Forty times a year we need the piece that joins a 200 mm robot wheel to its driven axle. All distances run outward from the face of a 20 mm spacer on the axle, against which the piece is clamped. The axle is 15 mm across and ends at 16.5 mm; its 5 x 5 x 12 mm key has rounded ends, is centred at 8 mm and stands 2 mm out of the shaft. An M6 screw in the axle's end pulls a 40 mm cap inward against the piece. The wheel's 4 mm web starts at 9 mm, is flat out to 78 mm diameter, and has a 40 mm centre hole and four 6.6 mm holes on a 60 mm circle, for M6 x 12 bolts from outside. Peak torque is 10 N m, and jolts reach 400 N.

Wheel and axle must run true to each other, so bore, spigot and flange are turned in one chucking from 6061-T6. The keyway is then broached, and the flange drilled and tapped.

The flange is 76 mm across, inside the web's flat, and 9 mm thick, which puts the web in its place and gives the M6 bolts 8 mm of thread. A 39.9 mm spigot centres the wheel, so the bolts only clamp. The hub is 17 mm long, 0.5 mm past the axle's end, so the cap presses on the hub and not on the axle.

The key decides the material. At 10 N m it pushes with 10,000/7.5 = 1,330 N on a straight flank of 7 x 2 mm: 95 MPa. That is well below the yield of 6061-T6, about 270 MPa. The four threads start 28 degrees from the keyway.

The part in build123d (millimetres):

```python
"""Wheel hub."""

import math
from build123d import *

def sin(degrees):
    return math.sin(math.radians(degrees))


def cos(degrees):
    return math.cos(math.radians(degrees))


def circle(diameter, start=45):
    """Four places on a bolt circle."""
    return [(diameter / 2 * cos(start + 90 * k), diameter / 2 * sin(start + 90 * k)) for k in range(4)]


BREAK = 0.4  # lead-in on turned edges
WHEEL_Y = 207
RIM_T = 2
RIM_PCD = 60
RIM_PHASE = 28
AXLE_D = 15
AXLE_BEARING_W = 9
BEARING_GAP = 6
BEARING_AT = 166
OUTER_BEARING_AT = BEARING_AT + AXLE_BEARING_W + BEARING_GAP
CLIP_AT = OUTER_BEARING_AT + AXLE_BEARING_W
HUB_AT = CLIP_AT + BEARING_GAP
HUB_FLANGE = 76
HUB_D = 40
HUB_END = 213
AXLE_KEY = (5, 12, 3, 2.3)


def turned(profile):
    with BuildPart(mode=Mode.PRIVATE) as part:
        with BuildSketch(Plane.XZ):
            Polygon(*profile, align=None)
        revolve(axis=Axis.Z)
    return part.part


def eased(profile, size=BREAK):
    """A turned profile (anticlockwise, radius and height) with its square outer corners broken."""
    out = []
    for before, corner, after in zip(profile[-1:] + profile[:-1], profile, profile[1:] + profile[:1]):
        a, b = Vector(corner) - Vector(before), Vector(after) - Vector(corner)
        if corner[0] > 0 and a.normalized().cross(b.normalized()).Z > 0.99 and min(a.length, b.length) > 2 * size:
            out += [tuple(Vector(corner) + step * size)[:2] for step in (-a.normalized(), b.normalized())]
        else:
            out.append(corner)
    return out


def steps(outside, inside=()):
    """The profile of a turned piece from rows of (diameter, from, to)."""
    outer = [(d / 2, z) for d, low, high in outside for z in (low, high)]
    inner = [(d / 2, z) for d, low, high in inside for z in (low, high)] or [(0, outer[0][1]), (0, outer[-1][1])]
    return eased(outer + inner[::-1])


HUB_FLANGE_T = WHEEL_Y - RIM_T - HUB_AT
HUB = steps([(HUB_FLANGE, 0, HUB_FLANGE_T), (HUB_D - 0.1, HUB_FLANGE_T, HUB_END - HUB_AT)], [(AXLE_D + 0.04, 0, HUB_END - HUB_AT)])

with BuildPart() as hub:
    add(turned(HUB))
    with Locations(*circle(RIM_PCD, RIM_PHASE)):
        Hole(6 / 2)
    with BuildSketch():
        Rectangle(AXLE_D / 2 + AXLE_KEY[3], AXLE_KEY[0], align=(Align.MIN, Align.CENTER))
    extrude(amount=HUB_END - HUB_AT, mode=Mode.SUBTRACT)

result = hub.part
```
